At the lower end of a stacker's hydraulic ram sits a ring with two jobs: it ends the stroke against the gland, and it guides the ram's tail in the cylinder. Measure from the ram's shoulder, downwards.

- Ram: 28 mm above the shoulder. Below it is a tail threaded M16 x 1.5, 34 mm long, whose end must stay free to rest on the cylinder's floor. A 4 mm cross hole, 19 mm down, takes a spring pin 30 mm long.
- Cylinder: steel tube, 32 mm bore, full of oil on both sides of the ring. Oil must pass the ring freely.
- The gland's flat lower face surrounds the ram from 28 to 39 mm across.
- Stop force: up to 12.9 kN.
- Speed: about 0.1 m/s.
- One per machine, 2,000 a year.

Cast iron runs well on a steel bore in oil, and here it is loaded mainly in compression, so I turn the ring from it and leave it unplated. Tumbling takes off the burrs.

The outside is 31.6 mm. The 0.4 mm of play guides the tail and leaves a gap of about 20 mm² through which the oil passes, so no extra holes are needed.

The length is 32 mm. That gives the tail a long bearing, and leaves 2 mm of the ram's end standing out to meet the floor.

The bore is threaded M16 x 1.5 right through and screws up against the shoulder. A spring pin, 19 mm below the top face, keeps it from unscrewing. The pin is shorter than the ring's diameter and can't scratch the tube. Drilled beforehand, its hole in the ring can miss the ram's by up to 90°, because the thread brings the ring up tight at a chance angle. So the ring comes undrilled, and I ask the ram's designer to leave the 4 mm cross hole out of the ram's own drilling too. At assembly, screw the ring tight against the shoulder, drill 4 mm through ring and ram together, 19 mm below the shoulder, then take the burrs off the hole by hand and wash out the chips before the pin goes in.

Both outer edges have 0.5 mm chamfers. The face that meets the gland is then 28 to 30.6 mm across, about 120 mm², and sees 108 MPa at the full stop force.

CAD program (CadQuery, mm):

```python
"""Stop ring. z counts up from its lower face; its top face, at z = 32, meets the ram's shoulder.
It comes undrilled: the 4 mm pin hole is drilled through ring and ram together, once the ring is tight."""

import cadquery as cq

RAM_THREAD = 16
RING_D, RING_H = 31.6, 32  # it runs in the pressure tube: at full lift ring and gland guide the ram over 65 mm

ring = (
    cq.Workplane("XY")
    .circle(RING_D / 2)
    .extrude(RING_H)
    .faces("|Z")
    .edges()
    .chamfer(0.5)
    .faces(">Z")
    .workplane()
    .hole(RAM_THREAD)
)

result = ring
```
